- Upper link of a toy-like figure's dangling leg. It lies on a shelf's edge and carries the shin.
- Datum: the thigh's own hip axis, along x. The leg runs forward, and its underside lies 4 mm below the axis.
- Hip: a fixed bar, 3.4 mm thick and 8.4 long between two cheeks, closed at both ends. The cheeks end 3.3 ahead of the axis. In the print the bar's middle lies 0.4 above the datum, which leaves 0.9 below the bar and 0.5 above it.
- Knee: axis parallel to the hip's, 14.5 ahead. The shin hangs there by a closed eye, 5 wide, with a bore 4.4 wide and 4.8 high; its body begins 4.8 beyond the axis.
- Motion: both joints swing freely at least 60° up and down and fall by weight alone, about 6 g for the leg. Some sideways sway is wanted.
- Load: 101 N between thigh and hip bar, upward on the bar; 30 N down at the knee.
- 800 a year, for dry rooms.

Both neighbours are closed loops, so the thigh is printed in place between them, in PLA, lying on its flat back. There is nothing to assemble.

The hip end is an eye 5 mm wide, which leaves 1.7 mm to each cheek. Its bore is 4.4 mm wide, 0.5 mm a side round the bar, and 4.8 mm high, since bridged strands sag. It flares to 5.4 mm at both faces, which gives the sway.

The knee end is a fork 8.4 mm wide with its own 3.4 mm bar. At 30 N the bar sees 30 × 8.4 / 8 / 3.86 = 8 MPa, along its strands.

Between them the body is a 13.6 mm round, cut flat below, 10.4 mm thick. It starts 5 mm from the hip axis, so 1.7 mm stays free ahead of the hip's cheeks.

The eye is the weak spot. The 101 N pull its nose, 1.7 mm thick in the middle and thinner toward the faces, across the layers, and I expect that load to be its limit; it needs a pull test.

The model, in FreeCAD:

```python
"""Thigh."""

import math

import FreeCAD as App
import Part
from FreeCAD import Vector

FIT = 0.2  # the eye's blank stands this much above the round that trims it
LEG_R, LEG_AXIS, LEG_BACK = 6.8, -0.4, 4
LEG_TOP = LEG_R + LEG_AXIS
BAR_D, BAR_ROOT = 3.4, 0.4  # the cross bar is one piece with both cheeks, and spreads where it meets them
LINK_GAP = 0.5  # a side, between pieces that are printed in place to move
EYE_W, EYE_NOSE, EYE_EDGE = 5, 3.9, 0.5
EYE_CHIN, EYE_HEEL, EYE_BROW = (3.4, -2), (1.6, -LEG_BACK), (2.2, 3.6)
EYE_BORE, EYE_CORNER = BAR_D + 2 * LINK_GAP, 2.1
EYE_WAIST, EYE_FLARE = 0.8, 0.5  # the bore flares fore and aft to both faces, which lets the leg swing sideways; its floor stays full
EYE_RISE = 0.4  # the bore is this much taller than wide, which gives the bridged bar and the roof room to sag
FORK_W, FORK_TIP, FORK_UNDERCUT = 8.4, 3.3, 2.6
THIGH_L, THIGH_SHOULDER, THIGH_THROAT, THIGH_ROUNDS, THIGH_CREST = 14.5, 5, 6.2, (4.2, 3.2), 3.5


def barrel(start, end, rounds):
    """The round body of a leg link, flat at the back, with a radius at each end."""
    def point(y, r):
        return Vector(0, y, LEG_AXIS - r)

    r1, r2 = rounds
    k = 1 - math.sqrt(0.5)
    half = Part.Wire([
        Part.makeLine(point(-start, 0), point(-start, LEG_R - r1)),
        Part.Arc(point(-start, LEG_R - r1), point(-start - k * r1, LEG_R - k * r1), point(-start - r1, LEG_R)).toShape(),
        Part.makeLine(point(-start - r1, LEG_R), point(-end + r2, LEG_R)),
        Part.Arc(point(-end + r2, LEG_R), point(-end + k * r2, LEG_R - k * r2), point(-end, LEG_R - r2)).toShape(),
        Part.makeLine(point(-end, LEG_R - r2), point(-end, 0)),
        Part.makeLine(point(-end, 0), point(-start, 0)),
    ])
    body = Part.Face(half).revolve(Vector(0, 0, LEG_AXIS), Vector(0, 1, 0), 360)
    back = Part.makeBox(4 * LEG_R, end - start + 2, 2 * LEG_R, Vector(-2 * LEG_R, -end - 1, -LEG_BACK - 2 * LEG_R))
    return body.cut(back)


def bore_section(x, width, height):
    """A rectangle with round corners, across the bore at x."""
    a, b, r = width / 2, height / 2, EYE_CORNER
    k = r * (1 - math.sqrt(0.5))

    def point(y, z):
        return Vector(x, y, z + EYE_RISE / 2)

    corners = [
        (point(a, b - r), point(a - k, b - k), point(a - r, b)),
        (point(r - a, b), point(k - a, b - k), point(-a, b - r)),
        (point(-a, r - b), point(k - a, k - b), point(r - a, -b)),
        (point(a - r, -b), point(a - k, k - b), point(a, r - b)),
    ]
    edges = []
    for i, corner in enumerate(corners):
        edges.append(Part.Arc(*corner).toShape())
        edges.append(Part.makeLine(corner[2], corners[(i + 1) % 4][0]))
    return Part.Wire(edges)


def eye(root, crest, top):
    """The loop that hangs on the bar of the link before; its top is level from crest to root."""
    def point(y, z):
        return Vector(-EYE_W / 2, y, z)

    outline = Part.makePolygon([point(-crest, top), point(-root, top), point(-root, -LEG_BACK), point(*EYE_HEEL), point(*EYE_CHIN)])
    nose = Part.BSplineCurve()
    nose.interpolate(
        Points=[point(*EYE_CHIN), point(EYE_NOSE, 0), point(*EYE_BROW), point(-crest, top)],
        InitialTangent=Vector(0, 1, 1.5),
        FinalTangent=Vector(0, -1, 0),
    )
    loop = Part.Face(Part.Wire(outline.Edges + [nose.toShape()])).extrude(Vector(EYE_W, 0, 0))
    rim = [
        e for e in loop.Edges
        if abs(e.CenterOfMass.x) > EYE_W / 2 - 0.01 and e.CenterOfMass.z > -1 and e.CenterOfMass.y > -root + 0.1
    ]
    loop = loop.makeFillet(EYE_EDGE, rim)
    sections = [
        bore_section(x, EYE_BORE + 2 * flare, EYE_BORE + EYE_RISE)
        for x, flare in ((-EYE_W / 2, EYE_FLARE), (-EYE_WAIST / 2, 0), (EYE_WAIST / 2, 0), (EYE_W / 2, EYE_FLARE))
    ]
    return loop.cut(Part.makeLoft(sections, True, True))


def fork(throat, undercut, bar_z=0):
    """What is cut away for a fork: the notch and the relief under the cheeks. The cross bar stays, along x at bar_z."""
    cheek, bar = FORK_W / 2, BAR_D / 2
    low = -2 * LEG_R
    left, right = Vector(-cheek, throat - cheek, low), Vector(cheek, throat - cheek, low)
    sides = Part.makePolygon([left, Vector(-cheek, -FORK_W, low), Vector(cheek, -FORK_W, low), right])
    end = Part.Arc(right, Vector(0, throat, low), left).toShape()
    room = Part.Face(Part.Wire(sides.Edges + [end])).extrude(Vector(0, 0, 4 * LEG_R))
    if undercut:
        relief = Part.makePolygon([
            Vector(low, -FORK_TIP - 1, undercut - LEG_BACK + 1),
            Vector(low, -FORK_TIP - 1, -LEG_BACK - 1),
            Vector(low, undercut - FORK_TIP + 1, -LEG_BACK - 1),
            Vector(low, -FORK_TIP - 1, undercut - LEG_BACK + 1),
        ])
        room = room.fuse(Part.Face(relief).extrude(Vector(4 * LEG_R, 0, 0)))
    profile = Part.makePolygon([
        Vector(-cheek - BAR_ROOT, 0, bar_z),
        Vector(cheek + BAR_ROOT, 0, bar_z),
        Vector(cheek + BAR_ROOT, bar + 2 * BAR_ROOT, bar_z),
        Vector(cheek - BAR_ROOT, bar, bar_z),
        Vector(BAR_ROOT - cheek, bar, bar_z),
        Vector(-cheek - BAR_ROOT, bar + 2 * BAR_ROOT, bar_z),
        Vector(-cheek - BAR_ROOT, 0, bar_z),
    ])
    return room.cut(Part.Face(profile).revolve(Vector(0, 0, bar_z), Vector(1, 0, 0), 360))


length = THIGH_L
shoulder = THIGH_SHOULDER
throat = THIGH_THROAT
rounds = THIGH_ROUNDS
crest = THIGH_CREST
undercut = FORK_UNDERCUT

piece = eye(length - throat + 2, crest, LEG_TOP + FIT)
piece = piece.common(Part.makeCylinder(LEG_R, length + LEG_R, Vector(0, -length, LEG_AXIS), Vector(0, 1, 0)))  # the eye's top is as round as the body
piece = piece.fuse(barrel(shoulder, length + FORK_TIP, rounds))
piece = piece.cut(fork(throat, undercut).translated(Vector(0, -length, 0)))

result = piece.removeSplitter()
Part.show(result)
```
